A live power board lies on the floor of a small quadcopter. We need the layer between them: it beds the board, holds it down over its length and adds a second barrier. The floor itself doesn't conduct.

Board outline, symmetric about x = 0:
- Front edge at y = -46, 32 mm wide, corners R1.5, with a central notch 15 wide and 2.5 deep, corners R1.
- 36 mm wide from y = -37 (R25) to y = 21 (R12).
- Tapers to 17 mm wide at the tail, y = 39.5, corners R3.

Stack screws pass through 3.5 mm board holes at (±15.25, ±15.25). Standoffs pass through 5.5 mm holes at (±11, 26.5) and must stand on the floor.

Leads are soldered on the board's upper face. Height allowed is 1 mm. The craft may get damp. Quantity is 3,000 a year, at the lowest price that works.

Since the floor doesn't conduct, this layer can be cheap: 0.5 mm card with silicone adhesive on both faces, cut in one stroke of a steel-rule die. Card takes up water and long soldering can scorch it, so both need a test. Aramid paper would bear the heat but costs more.

The outline is the board's own, so the edge is bedded everywhere but at the openings.

Closed holes would be a poor choice here. A stack hole would leave a strip only 1 mm wide to the side edge, and a standoff hole just under 1 mm to the tapered edge. Such strips tear when the liner comes off. Each opening is therefore a notch, round at its inner end to match the board's hole and open to the nearest edge. The stack notches are 3.5 mm wide and run straight out sideways. The standoff notches are 5.5 mm wide and run square to the taper, which is the shortest way out.

The part in CadQuery (millimetres):

```python
"""Insulator."""

import math

import cadquery as cq

POST_D = 5
POST_X = 11
REAR_POST_Y = 26.5
BODY_HALF = 18
TAIL_START_Y, TAIL_Y, TAIL_HALF, TAIL_R = 21, 39.5, 8.5, 3  # plate and board share the tail
STACK = 30.5  # standard flight controller pattern, for M3 nylon screws
BOARD_FRONT_Y, BOARD_FRONT_HALF, BOARD_FRONT_R = -46, 16, 1.5
BOARD_TAPER_Y, BOARD_TAPER_R, BOARD_SHOULDER_R = -37, 25, 12
BOARD_NOTCH, BOARD_NOTCH_R = (15, 2.5), 1  # room for the camera's lead
BOARD_STACK_D = 3.5  # wider than the floor's holes, which locate the stack screws
POST_CLEAR = POST_D + 0.5  # the rear standoffs pass through the board and don't bear on it
INSULATOR_T = 0.5  # with its adhesive
TAIL_TAPER = math.degrees(math.atan2(BODY_HALF - TAIL_HALF, TAIL_Y - TAIL_START_Y))


def half_board(thickness):
    """The half of the board's outline on the +x side, extruded."""
    notch_x, notch_y = BOARD_NOTCH[0] / 2, BOARD_FRONT_Y + BOARD_NOTCH[1]
    half = (
        cq.Workplane("XY")
        .polyline([
            (0, notch_y), (notch_x, notch_y), (notch_x, BOARD_FRONT_Y), (BOARD_FRONT_HALF, BOARD_FRONT_Y), (BODY_HALF, BOARD_TAPER_Y),
            (BODY_HALF, TAIL_START_Y), (TAIL_HALF, TAIL_Y), (0, TAIL_Y),
        ])
        .close()
        .extrude(thickness)
    )
    for x, y, radius in (
        (notch_x, notch_y, BOARD_NOTCH_R),
        (notch_x, BOARD_FRONT_Y, BOARD_NOTCH_R),
        (BOARD_FRONT_HALF, BOARD_FRONT_Y, BOARD_FRONT_R),
        (BODY_HALF, BOARD_TAPER_Y, BOARD_TAPER_R),
        (BODY_HALF, TAIL_START_Y, BOARD_SHOULDER_R),
        (TAIL_HALF, TAIL_Y, TAIL_R),
    ):
        corner = cq.selectors.NearestToPointSelector((x, y, thickness / 2))
        half = half.edges("|Z").edges(corner).fillet(radius)
    return half


stack_slots = (
    cq.Workplane("XY")
    .pushPoints([(BODY_HALF, -STACK / 2), (BODY_HALF, STACK / 2)])
    .slot2D(2 * BODY_HALF - STACK + BOARD_STACK_D, BOARD_STACK_D)
    .extrude(INSULATOR_T)
)
post_slot = (
    cq.Workplane("XY", origin=(POST_X, REAR_POST_Y, 0))
    .transformed(rotate=(0, 0, TAIL_TAPER))
    .center(POST_CLEAR / 2, 0)
    .slot2D(2 * POST_CLEAR, POST_CLEAR)
    .extrude(INSULATOR_T)
)

result = half_board(INSULATOR_T).cut(stack_slots).cut(post_slot).mirror("YZ", union=True)
```
